- Keeps a gear wheel at its distance from a ball bearing on the same tube.
- The tube is Ø45.01 and turns at up to 2,750 rpm; wheel, bearing and this part turn with it.
- Measured from the wheel's front face, the bearing's rear face is at 10 mm.
- Bearing 45 × 75 × 16, open type. Only its inner ring may be touched, whose side face ends near Ø54.7.
- Oil from the gear bath must pass through that bearing to a seal behind it.
- The wheel has straight teeth, so there is hardly any axial force.
- Yearly need: 200.

All this part does is fill 10 mm between wheel and inner ring, so it is a plain ring turned from C45 bar.

The bore is Ø45.2. That slides freely over the Ø45.01 tube, and the ring needn't centre anything. The outside is Ø53, which gives an end face 3.1 mm wide inside the edge chamfer, yet stays just inside the inner ring's edge. The inner ring's own corner, 1 mm or more, leaves at most 2.2 mm of that width in contact, which is enough for so little force. The gap between the bearing's rings is left open, so the oil can get through to the seal.

Lead-in chamfers of 0.8 mm at the outer edges take off the burrs. With hardly any axial force the ring needs no hardening. The two end faces are what matter: they set where the wheel runs.

The part in build123d (millimetres):

```python
"""Wheel spacer. Z runs along the tube from wheel to bearing; the wheel's front face is at z = 160."""

from math import acos, sin, tan
from types import SimpleNamespace as Sizes
from build123d import *

LEAD = 0.8
BEARING = {"6801": (12, 21, 5), "6901": (12, 24, 6), "6202": (15, 35, 11), "6004": (20, 42, 12), "6906": (30, 47, 9), "6009": (45, 75, 16), "6912": (60, 85, 13)}  # ISO 15
CASE = Sizes(back=128, front=200, near=-25, far=215, bottom=-135, ear=-66, lip=139, wall=186, room=108, step=142, boss=164, plate=12)
GEARS = Sizes(module=1.5, pinion=30, idler=55, wheel=44, angle=34, back=142, width=18, backlash=0.12, hub=34, recess=26, way=54)
ROLL_TUBE = Sizes(d=52, journal=45, slide=0.025, raw=34, bore=35, bored=(72, 36), start=132, race=25, key=16)


def facing(way, at=(0, 0, 0), x=None):
    """A frame at a point, with its z along way."""
    return Plane(at, x_dir=x or ((0, 1, 0) if way[0] else (1, 0, 0)), z_dir=way).location


UP = (0, 0, 1)
PLAN = facing(UP)


def outline(points):
    """A face from corners (x, y) or (x, y, radius)."""
    flat, stops = [Vector(p[0], p[1]) for p in points], []
    for k, p in enumerate(points):
        here = flat[k]
        if len(p) < 3 or not p[2]:
            stops.append((here, None, here))
            continue
        a, b = (flat[k - 1] - here).normalized(), (flat[(k + 1) % len(flat)] - here).normalized()
        half = acos(a.dot(b)) / 2
        stops.append((here + a * (p[2] / tan(half)), here + (a + b).normalized() * (p[2] / sin(half) - p[2]), here + b * (p[2] / tan(half))))
    edges = []
    for (start, middle, end), following in zip(stops, stops[1:] + stops[:1]):
        if middle is not None:
            edges.append(Edge.make_three_point_arc(start, middle, end))
        if (following[0] - end).length > 1e-6:
            edges.append(Edge.make_line(end, following[0]))
    return upright(Face(Wire(edges)))


def upright(face):
    return face if face.normal_at().Z > 0 else -face


def turned(profile, frame=PLAN, mode=Mode.ADD):
    """Revolves corners (radius, z) about the z of frame."""
    revolve(frame * Rot(90, 0, 0) * outline(profile), Axis(frame.position, Plane(frame).z_dir), mode=mode)


def steps(*rows, bore=0):
    """The profile of a stepped shaft: its start, then (diameter, end) for each step; both ends have a lead-in."""
    start, *rows = rows
    points, z = [(bore / 2, start), (rows[0][0] / 2 - LEAD, start)], start + LEAD
    for d, end in rows:
        points += [(d / 2, z), (d / 2, end)]
        z = end
    return points[:-1] + [(d / 2, z - LEAD), (d / 2 - LEAD, z), (bore / 2, z)]


ROLL_BEARING_X = CASE.wall - BEARING["6009"][2]
GEAR_FRONT = GEARS.back + GEARS.width
SPACER_PROFILE = steps(GEAR_FRONT, (ROLL_TUBE.journal + 8, ROLL_BEARING_X), bore=ROLL_TUBE.journal + 0.2)

with BuildPart() as spacer:
    turned(SPACER_PROFILE)

result = spacer.part
```
